- Lower half of a plug-in coupling. A motor is set down on a fermenter from above, blind, and must find the stirrer shaft at any angle.
- Datum: the shaft's upper end. The shaft is 9.97 mm across, with a flat 0.5 mm deep from 3 to 13 mm below the datum.
- The motor side brings two hardened steel pins, 3 mm across, opposite each other on a 5.5 mm radius. Their points are 60° with a 0.4 mm tip, and end 3 mm above the datum. The face that holds them is at +14.
- Room: a 21 mm bore, free from 17.9 mm below the datum upward. A 4.2 mm slot in its wall, open from 11 mm below the datum upward, gives access from one side.
- 0.2 N m, up to 1,000 rpm; the pins rub by their play.
- Dry, but steamed at 121 °C. 200 a year.

Six holes on the pins' radius give an opposite pair every 60°, so the shaft never has to turn more than 30°. Each hole is 3.3 mm and opens in a 60° funnel 6.4 mm wide. Their centres are only 5.5 mm apart, so the funnels overlap and leave no flat on which a point could rest.

The holes are 11 mm deep from a top face at +13, which clears the motor side by 1 mm and the pins' tips by 1 mm. Their straight part bears over about 5 mm. If one pin takes all the torque it presses with 200 / 5.5 = 36 N, or 2.4 MPa.

Hardened pins would gall in stainless steel, so the hub is phosphor bronze, turned from bar and then drilled. It is 19 mm across in the 21 mm bore. The shaft enters 16 mm, and an M4 set screw, 8 mm below the datum, reaches the flat through the slot.

CAD program (build123d, mm):

```python
"""Shaft hub."""

from build123d import *

UP = (Align.CENTER, Align.CENTER, Align.MIN)
CUT = Mode.SUBTRACT
JOURNAL = 10
HUB_D = 19
HUB_H = 16
HUB_HEAD = 13
DRIVE_PIN_R = 5.5
FUNNELS, FUNNEL_HOLE, FUNNEL_DEEP, FUNNEL_D, FUNNEL_ANGLE = 6, 3.3, 11, 6.4, 60


def rod(d, z0, z1, mode=Mode.ADD):
    with Locations((0, 0, z0)):
        Cylinder(d / 2, z1 - z0, align=UP, mode=mode)


def bore(d, z0, z1):
    rod(d, z0, z1, CUT)


def radial(angle, z, r=0):
    """A place on a round piece's side, with z pointing outward and y up."""
    return Rot(0, 0, angle) * Plane((r, 0, z), (0, 1, 0), (1, 0, 0)).location


with BuildPart() as hub:
    rod(HUB_D, -HUB_H, HUB_HEAD)
    bore(JOURNAL, -HUB_H, 0)
    with Locations((0, 0, HUB_HEAD)):
        with PolarLocations(DRIVE_PIN_R, FUNNELS):
            CounterSinkHole(FUNNEL_HOLE / 2, FUNNEL_D / 2, FUNNEL_DEEP, FUNNEL_ANGLE)
    with Locations(radial(0, -HUB_H / 2)):
        bore(4, 0, HUB_D)

result = hub.part
```
